- Cross shaft of a lid hinge on a lab instrument. It carries the lid's window through two steel leaves and passes through a moulded plastic frame that must not be clamped or loaded.
- Datum: the rod's middle, x along its axis.
- Leaves: 3 mm thick, inner faces at x = ±90. Their eyes, and the frame's holes, will be bored to suit the rod, up to 10 mm.
- Frame: outer side faces at x = ±101.
- Pivots: 6 mm shoulder screws with M5 threads 9.5 mm long, seated at x = ±101. They run in brackets centred at x = ±104.5.
- Worst load: 630 N across the axis at each bracket, when the open lid is pushed back.
- Wiped with water and detergent. One per instrument, 800 a year.

The shoulder screws must tighten against metal, so the rod runs the full 202 mm between the frame's side faces and takes the clamping force on its own ends.

- Diameter: the bracket load acts 13 mm outside the leaf, which gives 630 × 13 = 8,190 N mm there. The tapped hole reaches under the leaf, so the section is 8 mm outside and 5 inside: 8,190 / 42.6 = 192 MPa. Stainless 303 bar yields at about 240. A 6 mm rod would see about 750 MPa and bend.
- The threads are M5, 13.5 mm deep, which leaves room beyond the 9.5 mm screw.
- Material: 303 cuts and taps cleanly and resists wiping water.
- Process: ground bar needs no turning on its outside. It is sawn, then each end is faced, drilled and tapped on the lathe, and the rod is passivated.

CAD program (OpenSCAD, mm):

```openscad
// Hinge rod, its middle at the origin. Its axis, x in the brief, is drawn along z.

$fn = 96;

eps = 0.01;

TAIL_HALF = 101;
ROD_D = 8;
ROD_HOLE = [5, 13.5];  // thread and depth

module axle() {
    difference() {
        cylinder(d = ROD_D, h = 2 * TAIL_HALF, center = true);
        for (end = [0, 1])
            mirror([0, 0, end])
                translate([0, 0, TAIL_HALF - ROD_HOLE[1]])
                    cylinder(d = ROD_HOLE[0], h = ROD_HOLE[1] + eps);
    }
}

axle();
```
